- Turns through 28.6 degrees to swing the live moving contact of a 63 A breaker pole, and insulates it from the metal link that drives the latch.
- Datum: the main pin's axis, 2 mm diameter; Z from the contact's middle plane.
- Contact: 1.9 thick; its round tail, 4.2 across, lies 9.1 from the pin, turns 11 degrees and pushes with about 25 N.
- Latch: bore 2.8, on the tail's axis, at Z 2.9 to 5. With the contact open it must be stopped 17 degrees clear of its prop on the trip lever.
- Trip lever: on the main pin in the same layer, turns 10 degrees and must be stopped both ways.
- Green flag: bore 1.98, on the tail's axis, at Z -5 to -6.9. Its rim, 11.55 to 12.35 from the pin and 12 degrees to either side of the tail, reaches on to Z -2.
- Window: in the front wall, at Z -2.25 to -5.55, opposite the tail when the contact is open; it then shows the flag's rim. A closed contact must show red instead.
- A torsion spring's leg bears beside the flag, at Z -2.8 to -5.
- Room: 14.2 between side walls, 12.7 from pin to front wall.
- Case's stop for the open position: meets the carrier's flank 36 degrees from the tail's axis, 8 to 10.2 from the pin, below Z -1.5.
- Warm, near an arc; 2,000,000 a year.

The contact has to turn inside this part while plastic stands between it and the latch. So the carrier has two cheeks, each 1.75 thick, with a 2.1 slot for the 1.9 contact. The slot ends in a socket 4.4 wide, in which the round tail turns; no metal pin joins the contact to the latch.

I mould it in red, flame-retardant PBT with 30% glass: it takes up little water, so the small running fits last. It is drawn along the pivots, and one slide forms the slot.

The main bore is 2.2. A 2.6 post carries the latch and a 2 mm stud the flag, both on the tail's axis, with a 3.4 boss for the spring's leg between. A raised sector beside the bore is cut to the trip lever's two end positions and so stops it both ways. A vane at 11.5 from the pin, on the flag's side, is the red signal. The outer rim, at 12.35, stays inside the 12.7 mm of room.

The part in FreeCAD (millimetres):

```python
"""Carrier. Its X points from the main pin to the latch's post."""

import FreeCAD as App
import Part
from FreeCAD import Vector
from math import acos, atan2, cos, degrees, radians, sin, tan

DRAFT = 0.5
PLAY = 0.1
RUN = 0.2
FLOOR = 7.1  # inner face of the side walls
Z = Vector(0, 0, 1)


def polar(radius, angle):
    return Vector(radius * cos(radians(angle)), radius * sin(radians(angle)), 0)


def heading(v):
    return degrees(atan2(v.y, v.x))


PIVOT = Vector(46.5, 10, 0)
PIN_D = 2
CONTACT_T = 1.9
KNUCKLE_R = 2.1
SLOT, CHEEKS = CONTACT_T / 2 + PLAY, 2.8  # the carrier holds the live contact between two cheeks, which part it from latch and link
LEVEL, OUTER = CHEEKS + PLAY, 5  # latch and trip lever lie between these distances from the middle
POST_R, POST_A, POST_D, SOCKET_D = 9.1, -11, 2.6, 6.1  # the latch's post, from the main pin; under it is the socket for the contact's round tail
LATCH_L, LATCH_W, LATCH_EYE, EYE_A, BITE = 6.5, 3.4, 3.2, 10, 0.8
POST = PIVOT + polar(POST_R, POST_A)
LATCH_A = POST_A + 180 + degrees(acos(LATCH_L / POST_R))  # the tooth bears straight toward the main pin
TOOTH = POST + polar(LATCH_L, LATCH_A) - PIVOT
RESET = 17  # at off the latch stands so far clear of its prop, which outlasts the play of the pins and the link's tolerance
EYE = POST + polar(LATCH_EYE, LATCH_A + EYE_A + RESET)
LATCH_STOP = EYE - PIVOT + polar(LATCH_W / 2 + 1, heading(EYE - POST) + 90)
TRIP = 10
STRIKER = polar(9.3, 196)  # where the push pin meets the trip lever
CARRIER_R, CARRIER_A, RIM_R, BRIDGE, HUB_D, BOSS_D, FLAG_STUD = 11.5, -36, 12.35, 8.3, 4.4, 3.4, 2
STRIKER_D = 2.6


def disc(diameter, centre, z0, z1):
    return Part.makeCylinder(diameter / 2, z1 - z0, centre + Vector(0, 0, z0))


def sector(radius, start, end, z0, z1):
    solid = Part.makeCylinder(radius, z1 - z0, Vector(0, 0, z0), Z, end - start)
    return solid.rotated(Vector(), Z, start)


def trip_lever(z0, z1):
    """The trip lever's prop and striker arm, whose flanks meet the stops."""
    # prop for the latch's tooth
    prop = Part.makeBox(TOOTH.Length, 1.5 + BITE, z1 - z0, Vector(0, -1.5, z0))
    arm = Part.makeBox(STRIKER.Length, STRIKER_D, z1 - z0, Vector(0, -STRIKER_D / 2, z0))
    return prop.rotated(Vector(), Z, heading(TOOTH)).fuse(arm.rotated(Vector(), Z, heading(STRIKER)))


def contact_slot():
    """The room between the carrier's cheeks, which ends in the socket for the contact's tail."""
    length = 30
    sections = []
    for x, grow in ((BRIDGE, 0), (BRIDGE - length, length * tan(radians(DRAFT)))):
        y, z = 12 + grow, SLOT + grow
        sections.append(Part.makePolygon([
            Vector(x, -y, -z), Vector(x, y, -z), Vector(x, y, z), Vector(x, -y, z), Vector(x, -y, -z),
        ]))
    room = Part.makeLoft(sections, True, True)

    r = KNUCKLE_R + RUN / 2
    a, b = Vector(BRIDGE, -r, -SLOT), Vector(POST_R, -r, -SLOT)
    c, d = Vector(POST_R, r, -SLOT), Vector(BRIDGE, r, -SLOT)
    outline = Part.Wire([
        Part.LineSegment(a, b).toShape(),
        Part.Arc(b, Vector(POST_R + r, 0, -SLOT), c).toShape(),
        Part.LineSegment(c, d).toShape(),
        Part.LineSegment(d, a).toShape(),
    ])
    socket = Part.Face(outline).extrude(Vector(0, 0, 2 * SLOT))
    return room.fuse(socket)


centre = Vector(0, 0, 0)
post = Vector(POST_R, 0, 0)

body = sector(CARRIER_R, CARRIER_A, 13, -CHEEKS, CHEEKS)
hub = disc(HUB_D + 0.5, centre, -CHEEKS, CHEEKS)
socket_wall = disc(SOCKET_D, post, -CHEEKS, CHEEKS).common(disc(2 * CARRIER_R, centre, -CHEEKS, CHEEKS))

# its rim shields the window
rim = sector(RIM_R, CARRIER_A, 16, -1.9, SLOT).cut(disc(2 * (CARRIER_R - 1), centre, -1.9, SLOT))

# the upper cheek reaches well beyond the link's leg
cheek = [
    sector(RIM_R, -50, 13, SLOT, CHEEKS),
    sector(7.8, 225, 315, SLOT, CHEEKS),
    sector(6, 210, 315, SLOT, CHEEKS),
]
carrier = body.multiFuse([hub, socket_wall, rim] + cheek).removeSplitter()
carrier = carrier.cut(contact_slot())

# red vane, hub and boss for the reset spring
vane = sector(CARRIER_R, CARRIER_A, 13, -OUTER, -CHEEKS).cut(disc(2 * (CARRIER_R - 1.2), centre, -OUTER, -CHEEKS))
lower_hub = disc(HUB_D, centre, -OUTER, -CHEEKS)
boss = disc(BOSS_D, post, -OUTER, -CHEEKS)
flag_stud = disc(FLAG_STUD, post, RUN - FLOOR, -OUTER)

# stops of the trip lever, both ways, and of the latch's reset
top = CHEEKS + OUTER - LEVEL
trip_stop = sector(6, 210, 300, CHEEKS, top).cut(disc(8, centre, CHEEKS, top))
for turn in (0, -TRIP):
    trip_stop = trip_stop.cut(trip_lever(CHEEKS, top).rotated(Vector(), Z, turn - POST_A))
latch_stop = disc(2, App.Rotation(Z, -POST_A).multVec(LATCH_STOP), CHEEKS, top)

# the post narrows by the mould's draft
post_l = FLOOR - RUN - CHEEKS
latch_post = Part.makeCone(POST_D / 2, POST_D / 2 - post_l * tan(radians(DRAFT)), post_l, post + Vector(0, 0, CHEEKS))

carrier = carrier.multiFuse([vane, lower_hub, boss, flag_stud, trip_stop, latch_stop, latch_post])
carrier = carrier.cut(disc(PIN_D + RUN, centre, -OUTER, OUTER))

result = carrier.removeSplitter()
Part.show(result)
```
